The lift of our pallet magazine hangs on one chain, and its gearmotor is bolted to an upright plate that stands across the top of a box beam. The chain runs beside that plate, so its pull tries to tip the plate sideways. Stiffen it.

Datum is the corner between the plate's chain-side face and the beam's top. The plate rises 115 mm there. The beam has 4 mm walls, is 190 mm wide and continues for more than 500 mm on the chain side. Your part stands across the plate, 10 mm in front of the beam's rear face. The sprocket and its guard begin 55 mm behind your part, so stay in line with the beam.

The chain's centre is 30 mm from the plate's face. It pulls 5.9 kN with a full stack, and 9.6 kN if the lift jams. 20 a year, painted steelwork all round.

The jam decides: 9.6 kN at 30 mm is 288 Nm. The brace goes on the chain's side, where the plate would lean over, so the pull presses it down onto the beam.

It is a single web of 7.9 mm S235, 95 mm high at the plate. That section has about 11,900 mm³, so the jam causes 24 MPa. The height matters more than the stress: it holds the plate almost to its upper edge.

The beam's wall is only 4 mm thick, so the foot is long. It runs 130 mm along the beam and spreads the pressure, close to the rear wall that stands under it.

The upper edge slopes from a 12 mm flat at the top to a 12 mm end at the tail, so that neither weld ends on a knife edge. Laser-cut, welded, then painted.

The part in CadQuery (millimetres):

```python
"""Head gusset."""

import cadquery as cq

T8 = 7.94

gusset = (
    cq.Workplane("XZ")
    .polyline([(0, 0), (0, 95), (-12, 95), (-130, 12), (-130, 0)])
    .close()
    .extrude(T8)
)

result = gusset
```
